- Closes the underside of a robot's charging dock and backs its two sprung contacts.
- Datum: on the floor under the tower's centre; the robot comes from −y; z up, mm.
- Shell's hollow at its lower edge, z 1: a belt round circles of radius 22.1 at (±59, 0) and 32.8 at (±44, −82). Minus a front notch, a belt round radius 17.2 at (0, −80) and 32.2 at (0, −140); the two front corners beside it are rounded to 5.3. Walls lean inward by 25° going up; at the back, the tower's wall stands 0.5 further out and leans by 3°.
- Shell bosses for 2.2 mm screws end at z 4.6, at (±22, −33) and (±66, −33).
- Contacts at (±42, −92): each has a 17 × 30 flange with its underside at z 7, and must stop after 2 mm of travel.
- Each contact's coil spring, 4.2 inside, stands on this part at z 2.8; 1.8 N when pressed.
- Four stick-on feet, 1 thick.
- Indoors; 100,000 a year.

The springs need their seats at z 2.8 and the shell ends at z 1, so the base is a plate 1.8 mm thick. Its outline keeps 0.3 mm from the shell's sloping walls, and 0.8 mm from the tower's at the back. Its edge leans by the same 25°, so it drops in easily; the screws, in 2.6 mm holes, then place it to within 0.2 mm.

It is moulded in ABS, because pegs, stops and screw pillars then come with the plate. All of them draw straight up or down.

A 3.9 mm peg, 2.5 mm high, holds each spring by its inside. Beside it stand two ribs, 20 mm long, that end at z 5. They meet the contact's flange after exactly 2 mm, so a careless push never crushes the spring.

Four hollow pillars rise to the shell's bosses and sink the screw heads, which keeps the floor from being scratched. The screws all sit in one row, so the front edge is held up only by standing on the floor: its fit keeps it from shifting sideways, but the shell's walls open downward and let it drop. When the dock is lifted, the springs, about 1 N each at rest and 59 mm in front of the screws, bow it down by up to 1 mm.

The model, in build123d:

```python
"""Dock base."""

import math
from build123d import *

WALL, THIN = 2, 1.8
DEEP = 0.6
BIG, SMALL, TINY, FINE = 2.9, 2.2, 2, 1.7  # thread-forming screws
CLEAR = {BIG: 3.3, SMALL: 2.6, TINY: 2.3, FINE: 2}
HANDS = (1, -1)  # right, left
CHARGE_X = 42
TOWER_X = 59
TOWER_R = 24.6
RAMP_Y = (-35, -117)
RAMP_DRAFT = 25
FOOT_H = 1
DOCK_CONTACT_Y, PLINTH_Z, PLUNGE = -92, 10, 2
DOCK_SCREWS = [(x, -33) for x in (-66, -22, 22, 66)]


def polar(r, angle, at=(0, 0)):
    return at[0] + r * math.cos(math.radians(angle)), at[1] + r * math.sin(math.radians(angle))


def heading(a, b):
    return math.degrees(math.atan2(b[1] - a[1], b[0] - a[0]))


def mirrored(points, hand):
    return [(hand * x, y) for x, y in points]


def pair(*points):
    return [at for hand in HANDS for at in mirrored(points, hand)]


def lean(height, draft=DEEP):
    return height * math.tan(math.radians(draft))


def tile(size, *centres, r=0):
    with BuildSketch() as s, Locations(*(centres or [(0, 0)])):
        RectangleRounded(*size, r) if r else Rectangle(*size)
    return s.sketch


def disc(d, *centres):
    with BuildSketch() as s, Locations(*(centres or [(0, 0)])):
        Circle(d / 2)
    return s.sketch


def rounded(sketch, r, *corners):
    with BuildSketch() as s:
        add(sketch)
        fillet([s.vertices().sort_by_distance((x, y, 0))[0] for x, y in corners], r)
    return s.sketch


def hull(*rings, grow=0):
    """A belt drawn round circles, each given as (centre, radius)."""
    rings = [(c, r + grow) for c, r in rings]
    ring, angle, spans = max(rings, key=lambda k: (k[0][0] + k[1], k[0][1])), 1e-6, []
    while True:
        turns = [((heading(ring[0], c) - math.degrees(math.acos((ring[1] - r) / math.dist(ring[0], c))) - angle) % 360, (c, r))
                 for c, r in rings if math.dist(ring[0], c) > abs(ring[1] - r)]
        turn, following = min(turns)
        angle += turn
        if spans and angle > spans[0][0] + 359.9:
            break
        spans.append((angle, ring, following))
        ring, angle = following, angle + 1e-6
    with BuildSketch() as s:
        with BuildLine():
            for (a, (c0, r0), (c1, r1)), (b, _, _) in zip(spans, spans[1:] + spans[:1]):
                Line(polar(r0, a, c0), polar(r1, a, c1))
                ThreePointArc(polar(r1, a, c1), polar(r1, a + (b - a) % 360 / 2, c1), polar(r1, b, c1))
        make_face()
    return s.sketch


def drafted(sketch, z0, z1, draft=0, plane=Plane.XY, twin=False):
    """Extrudes a sketch from z0, where it has its full size, to z1. twin: also on the left side."""
    solids = []
    for face in sketch.faces():
        solid = Solid.extrude(face.moved(Pos(0, 0, z0)), (0, 0, z1 - z0))
        if draft:
            sides = [f for f in solid.faces() if abs(f.normal_at().Z) < 0.5]
            solid = solid.draft(sides, Plane((0, 0, z0), z_dir=(0, 0, z1 - z0)), draft)
        solids.append(solid.moved(plane.location))
    return solids + [solid.mirror(Plane.YZ) for solid in solids if twin]


def pad(*args, **more):
    add(drafted(*args, **more))


def cut(*args, **more):
    add(drafted(*args, **more), mode=Mode.SUBTRACT)


def well(points, z0, z1, screw, seat=WALL):
    """Hollow pillars from the outer face z0 to z1, which sink a screw's head."""
    way, bore = math.copysign(1, z1 - z0), 1.9 * screw + 0.5 + 2 * lean(abs(z1 - z0))
    pad(disc(bore + 3.2, *points), z0 + way, z1, DEEP)
    cut(disc(bore, *points), z0, z1 - way * seat, DEEP)
    cut(disc(CLEAR[screw], *points), z0, z1)


DOCK_CONTACTS = pair((CHARGE_X, DOCK_CONTACT_Y))
TOWER_ENDS = pair((TOWER_X, 0))
BASE_Z = FOOT_H + THIN
CARRIER_Z = PLINTH_Z - THIN


def apron(inset):
    return hull(*((at, TOWER_R - 0.3) for at in TOWER_ENDS), *((at, 35) for at in pair((44, RAMP_Y[1] + 35))), grow=-inset)


def ramp_outline(inset):
    notch = hull(((0, -80), 15), ((0, -140), 30), grow=inset)
    return rounded(apron(inset) - notch, 7.5 - inset, *pair((25 + inset, RAMP_Y[1] + inset)))


with BuildPart() as p:
    pad(ramp_outline(2.5), FOOT_H, BASE_Z, RAMP_DRAFT)
    well(DOCK_SCREWS, FOOT_H, BASE_Z + 1.8, SMALL, 1.4)
    pad(disc(3.9, *DOCK_CONTACTS), BASE_Z, BASE_Z + 2.5)
    pad(tile((1.5, 20), *pair((CHARGE_X - 7.4, DOCK_CONTACT_Y), (CHARGE_X + 7.4, DOCK_CONTACT_Y))), BASE_Z, CARRIER_Z - 1.2 - PLUNGE)  # stops

result = p.part
```
